A lidar and a depth camera look out through the nose of a floor robot. One bracket holds both under the steel base plate. The datum is the line across the machine through the base plate's two M3 threads, which lie 66 mm left and right of centre; depths run down from the plate's underside.

The lidar is 62 mm wide and weighs 260 g. It hangs by two M4 screws, 18 mm behind the line and 44 mm apart. Its scan plane is 55 mm under its mounting face and must lie 110 mm deep. The camera, 90 × 25 × 25 mm and 75 g, stands on two M4 screws, 18 mm ahead of the line and 74 mm apart, with its lenses about 40 mm deep. You have 40 mm ahead of the line and 40 mm behind it. Both must stay level over door sills, in damp air. We need 300 a year.

The lidar has to hang and the camera has to stand at nearly the same depth, so one level shelf serves both: lidar below, camera above. A hat section gives that shelf two legs and two feet from a single strip.

I choose 2.5 mm S235, laser-cut, bent and powder coated. The shelf's underside lies 55 mm deep, which puts the scan plane at 110. Its top lies at 52.5, so the middle of the camera is at 40. The legs stand 100 mm apart inside, 5 mm clear of the camera at each end.

The strip is 56 mm wide, which takes both rows of screws within the room allowed. Under the lidar's 2.6 N it sags by less than 0.01 mm, so the scan stays level. The sensors' holes are 4.5 mm, and those in the feet 3.4 mm.

The model, in OpenSCAD:

```openscad
// Sensor bracket. Hangs under the base plate; z is down.

$fn = 96;

SIDES = [-1, 1];  // right, left
BASE_Z = 258;
LIDAR_HOLES = 44;
SENSOR_Z = 203;
SENSOR_T = 2.5;
SENSOR_HALF = 48;
SENSOR_SCREW_Y = 66;

height = BASE_Z - SENSOR_Z - SENSOR_T;
eps = 0.01;

function arc(center, r, from, to, steps = $fn / 4) =
    [for (k = [0 : steps]) let (a = from + (to - from) * k / steps) center + r * [cos(a), sin(a)]];

module oblong(length, width, radius) {
    offset(r = radius) square([length - 2 * radius, width - 2 * radius], center = true);
}

// Half of the bent sheet, seen along x. Its bends have an inside radius of t.
module half_section(half, height, t, foot) {
    top_bend = [half - t, height - t];
    foot_bend = [half + 2 * t, 2 * t];
    end = half + 2 * t + foot;
    polygon(concat(
        [[-eps, height + t]],
        arc(top_bend, 2 * t, 90, 0),
        arc(foot_bend, t, 180, 270),
        [[end + eps, t], [end + eps, 0]],
        arc(foot_bend, 2 * t, 270, 180),
        arc(top_bend, t, 0, 90),
        [[-eps, height]]
    ));
}

// A hat section along y: its feet stand on z = 0, its room is 2 x half wide and height high.
module hat(width, half, height, t, foot) {
    intersection() {
        rotate([90, 0, 90])
            linear_extrude(width + 2, center = true)
                for (s = SIDES)
                    scale([s, 1]) half_section(half, height, t, foot);
        translate([0, 0, -1])
            linear_extrude(height + t + 2)
                oblong(width, 2 * (half + 2 * t + foot), 4);
    }
}

module drill(at, d) {
    translate(at) cylinder(d = d, h = 6, center = true);
}

difference() {
    hat(56, SENSOR_HALF + 2, height, SENSOR_T, 20);
    for (s = SIDES) {
        // sensor screws
        drill([0, s * SENSOR_SCREW_Y, 0], 3.4);
        // front lidar screws
        drill([-18, s * LIDAR_HOLES / 2, height], 4.5);
        // camera screws
        drill([18, s * 37, height + SENSOR_T], 4.5);
    }
}
```
